Inside a sensor's M8 plug, one piece holds the three contacts, closes the cup and spreads a lamp's light. Lengths run from the plug's mouth; angles are about its axis.

- Shell bore 5.3 mm, narrowing by a 45° cone to 5 mm between 8.8 and 9.0 mm.
- The cup must stay free to 6 mm for the cordset.
- Pins, 1 mm, on a 3.4 mm circle at 90°, 180° and 270°. Each has a 1.3 mm collar from 7.0 to 7.8 mm and thins to 0.6 mm between 8.1 and 8.5 mm.
- Plugging pushes the three pins inward with 25 N in all.
- A board tongue, 3 mm wide and 0.8 mm thick, ends at 8.4 mm. It lies on the axis plane through 0° and 180°, its middle 0.75 mm toward 0°. It must fix the plug's angle.
- A yellow lamp sits on the tongue from 9.2 mm. Four 1.7 mm windows pierce the shell at 7.4 mm, at 45° to the pins.
- Needed: 5,000 a year.

Light has to pass and the pins must be held firmly, so this is clear polycarbonate, moulded round the three pins with a straight pull along them.

The body fills the bore from 6 to 9 mm. At 5.24 mm across it leaves 0.06 mm for glue, which bonds it all round. A 0.15 mm chamfer at the rear lies on the shell's cone, so plugging can't drive it inward.

The pins' collars are buried in the plastic. Each takes a third of 25 N on a ring of 0.54 mm², which is 15 MPa.

A slot in the rear face, 0.8 mm deep, takes the tongue. It is 0.95 mm high at its floor and flares by 0.1 mm on each side up to its mouth, which leaves 0.2 mm of play at the tongue's end. It is closed toward the 180° pin and open on the other side, so the plug goes on at one angle only. The plastic lies behind all four windows, directly ahead of the lamp, and carries the light to them.

The part in CadQuery (millimetres):

```python
"""Plug insert."""

import cadquery as cq

CUP_D = 5.3
CUP_L = 6
INSERT_D, INSERT_END, INSERT_C = CUP_D - 0.06, 9, 0.15  # bonded all round
KEY_L, KEY_PLAY, KEY_LEAD = 0.8, 0.15, 0.1  # the insert's slot for the board's tongue
PIN_D, PIN_CIRCLE, PIN_X, PIN_TIP_R = 1, 3.4, 0.5, 0.4
PIN_ANGLES = {"1": 90, "3": 270, "4": 180}  # plus, minus, signal
PIN_L, PIN_COLLAR_D, PIN_COLLAR_L, PIN_COLLAR_X = 15.5, 1.3, 0.8, 6.5  # the tails end 16 from the plug's mouth
TAIL_D, TAIL_X, TAIL_CONE = 0.6, 7.6, 0.4  # the solder tail clears the yellow lamp's terminals
BOARD_T = 0.8
TONGUE_Y = 0.75
TONGUE_W = 3


def make_contact_pin():
    section = [
        (0, 0),
        (PIN_L, 0),
        (PIN_L, TAIL_D / 2),
        (TAIL_X + TAIL_CONE, TAIL_D / 2),
        (TAIL_X, PIN_D / 2),
        (PIN_COLLAR_X + PIN_COLLAR_L, PIN_D / 2),
        (PIN_COLLAR_X + PIN_COLLAR_L, PIN_COLLAR_D / 2),
        (PIN_COLLAR_X, PIN_COLLAR_D / 2),
        (PIN_COLLAR_X, PIN_D / 2),
        (0, PIN_D / 2),
    ]
    return (
        cq.Workplane("XY")
        .polyline(section)
        .close()
        .revolve(360, (0, 0, 0), (1, 0, 0))
        .faces("<X")
        .edges("%CIRCLE")
        .fillet(PIN_TIP_R)
    )


def make_plug_insert():
    """Moulded round the pins; it spreads the yellow light to the windows, and its slot keys the plug to the board."""
    pin = make_contact_pin().translate((PIN_X, PIN_CIRCLE / 2, 0))
    body = (
        cq.Workplane("YZ")
        .workplane(offset=CUP_L)
        .circle(INSERT_D / 2)
        .extrude(INSERT_END - CUP_L)
        .faces(">X")
        .chamfer(INSERT_C)
    )
    half = [(INSERT_END - KEY_L, (BOARD_T + KEY_PLAY) / 2), (INSERT_END, (BOARD_T + KEY_PLAY) / 2 + KEY_LEAD)]
    slot = (
        cq.Workplane("XZ")
        .workplane(offset=TONGUE_W / 2 + KEY_PLAY - TONGUE_Y)
        .polyline([(x, -z) for x, z in half] + half[::-1])
        .close()
        .extrude(-INSERT_D)
    )
    body = body.cut(slot)
    for angle in PIN_ANGLES.values():
        body = body.cut(pin.rotate((0, 0, 0), (1, 0, 0), angle))
    return body


result = make_plug_insert()
```
